A toy rover for children of eight and up carries a decorative fin on the right of its tail, which should spread outward and stand clear above the tail so that light shows underneath. It is pushed by hand on to a flat top 16.1 mm above the floor, into a ribbed pocket for a 4.4 x 3.2 mm tab, 3 mm long, centred 43.9 mm behind the rover's nose joint and 9.8 mm right of its centreline, and must stay within 25 mm of that centreline. The 30 g rover may be lifted by the fin's edge (0.3 N), no edge may be sharp, and we need 100,000 a year.

Only looks, safe edges and a small load shape this part, so it is one ABS moulding. The fin is a plate 1.4 mm thick that reaches 22.9 mm from the centreline, inside the 25 mm limit. Its upper and lower edges are rounded by 0.3 mm; those of the pylons below it stay square and are to be tested.

Two splayed pylons, 1.1 mm thick, hold the plate 4 mm above the tail and leave the gap that the brief asks for. They stand on a common sole, which rests on the tail's flat top and ties them to the tab. Plate, pylons and sole all narrow toward the tail, so the mould can open lengthwise and the gap between the pylons needs no slide.

Lifted by its outer edge, the fin loads the tab with 0.3 N x 13 mm = 4 N mm, which is little for a 4.4 x 3.2 mm section. The tab's end is chamfered by 0.3 mm to find its pocket.

The part in CadQuery (millimetres):

```python
"""Right fin."""

import cadquery as cq
from math import radians, tan

WALL = 1.0
DRAFT = 1.0
LEAN = tan(radians(DRAFT))
LEAD_IN = 0.3
FAR = 60  # reach of cutting bodies
POD_TOP = 16.1
FIN_PLAN = [(41, 9.8), (41.9, 17.4), (43.9, 22.9), (52.9, 22.6), (52.9, 7.3), (46.3, 7)]
FIN_Z, FIN_THICKNESS, FIN_EDGE = 20.1, 1.4, 0.3
PYLON_SIDE = [(40.1, POD_TOP), (40.2, 17.2), (43.6, FIN_Z), (48.8, FIN_Z), (47.3, 18), (47.1, POD_TOP)]
PYLON_Y, PYLON_SPLAY, SOLE = (8.2, 12.7), 1.5, 1.0
FIN_TAB = (4.4, 3.2, 3)
FIN_TAB_AT = (43.9, 9.8)


def about(middle, size):
    return middle - size / 2, middle + size / 2


def oblong(ys, zs, lean=0):
    return [(ys[0], zs[0]), (ys[1], zs[0]), (ys[1] + lean, zs[1]), (ys[0] + lean, zs[1])]


def slab(outline, x0, x1):
    """A front outline (y, z) that narrows toward the tail, for draft."""
    less = (x1 - x0) * LEAN * 0.55
    (ya, za), (yb, zb), (yc, zc), (yd, zd) = outline
    narrow = [(ya + less, za + less), (yb - less, zb + less), (yc - less, zc - less), (yd + less, zd - less)]
    return (
        cq.Workplane("YZ", origin=(x0, 0, 0))
        .polyline(outline)
        .close()
        .workplane(offset=x1 - x0)
        .polyline(narrow)
        .close()
        .loft(ruled=True)
    )


front, rear = PYLON_SIDE[0][0], FIN_PLAN[3][0]

plate = (
    cq.Workplane("XY", origin=(0, 0, FIN_Z - 1))
    .polyline(FIN_PLAN)
    .close()
    .extrude(FIN_THICKNESS + 2)
    .edges("|Z")
    .fillet(0.6)
    .intersect(slab(oblong((0, FAR), (FIN_Z, FIN_Z + FIN_THICKNESS + 0.05)), front, rear + 1))
    .faces("<Z or >Z")
    .edges()
    .fillet(FIN_EDGE)
)

pylons = slab(
    oblong((PYLON_Y[0] - WALL / 2 - 0.05, PYLON_Y[1] + WALL / 2 + 0.05), (POD_TOP - 0.03, POD_TOP + SOLE + 0.1)),
    front - 0.1,
    rear,
)
for y in PYLON_Y:
    pylons = pylons.union(
        slab(oblong(about(y, WALL + 0.1), (POD_TOP + SOLE / 2, FIN_Z + 0.5), PYLON_SPLAY), front - 0.1, rear)
    )
(top_front, _), (top_rear, _) = PYLON_SIDE[2:4]
pylons = pylons.intersect(
    cq.Workplane("XZ")
    .polyline([*PYLON_SIDE[:3], (top_front, FIN_Z + 1), (top_rear, FIN_Z + 1), *PYLON_SIDE[3:]])
    .close()
    .extrude(FAR, both=True)
)

tab = (
    cq.Workplane("XY", origin=(*FIN_TAB_AT, POD_TOP - FIN_TAB[2]))
    .rect(FIN_TAB[0], FIN_TAB[1])
    .extrude(FIN_TAB[2] + SOLE / 2)
    .faces("<Z")
    .edges()
    .chamfer(LEAD_IN)
)

result = plate.union(pylons).union(tab)
```
